The front casters of a warehouse robot hang under a flat 6 mm aluminium beam, and the beam needs stiffening across its width. Take the datum on the beam's top face, midway between the casters, on the line through their swivel axes.

- The swivels are at x = ±258. The frame holds the beam out to x = ±128, where the beam is 90 mm wide.
- When a caster hits a sill it pushes up with 990 N.
- Caster nuts, 12.7 across and 5.5 high, stand at x = ±220.5 and ±295.5, 22.5 either side of the line.
- Blocks that carry the cover begin at x = ±312.
- A 6 mm brace meets the rear face at x = ±243.
- A laser scanner looks across, so keep everything below 45 mm.

Dry indoor use; 50 a year.

The sill blow decides this part. Between swivel and frame the lever is 258 − 128 = 130 mm, so the beam must pass 129 N m. Its own section there, 90 × 6, has a modulus of 540 mm³ and would see 238 MPa, above the yield of 5052-H32.

A 6 mm upright plate 34 mm high, welded along the line, makes a T of the two. The stress at its top edge falls to about 50 MPa, which the softened metal beside a weld also bears. At 34 mm it stays 11 mm under the scanner's limit.

The rib is 600 mm long, so it runs past both casters and stops 12 mm short of the blocks. Bending fades toward the ends, so the last 45 mm taper to 12 mm. The taper starts at x = 255, outside the braces, which therefore meet the full height. At 6 mm thick it passes between the rows of nuts. It is a flat laser-cut blank in the beam's own alloy, so the two weld readily.

CAD program (FreeCAD, mm):

```python
"""Beam rib, drawn lying flat: x across the robot, y up from the beam's top face, z forward from the rib's rear face. The line through the swivel axes lies at z = 3."""

import FreeCAD as App
import Part
from FreeCAD import Vector

BEAM_T = 6
BEAM_RIB_X, BEAM_RIB_H, BEAM_RIB_END, BEAM_RIB_TAPER = 300, 34, 12, 45  # half length, height, height at the ends, length of each taper


def both_sides(half):
    """A half outline on +x and its mirror image, as one run of points."""
    return [*half, *[(-x, y) for x, y in reversed(half)]]


def plate(points, thickness, radii):
    """A plate with its outline through the points; radii: {index of a corner: its radius}."""
    corners = [Vector(x, y, 0) for x, y in points]
    face = Part.Face(Part.makePolygon(corners + corners[:1]))
    flat = face.extrude(Vector(0, 0, thickness))
    for index, radius in radii.items():
        middle = corners[index] + Vector(0, 0, thickness / 2)
        edges = [e for e in flat.Edges if e.CenterOfMass.distanceToPoint(middle) < 0.001]
        flat = flat.makeFillet(radius, edges)
    return flat


half = [(BEAM_RIB_X, 0), (BEAM_RIB_X, BEAM_RIB_END), (BEAM_RIB_X - BEAM_RIB_TAPER, BEAM_RIB_H)]

result = plate(both_sides(half), BEAM_T, {1: 4, 2: 20, 3: 20, 4: 4})
Part.show(result)
```
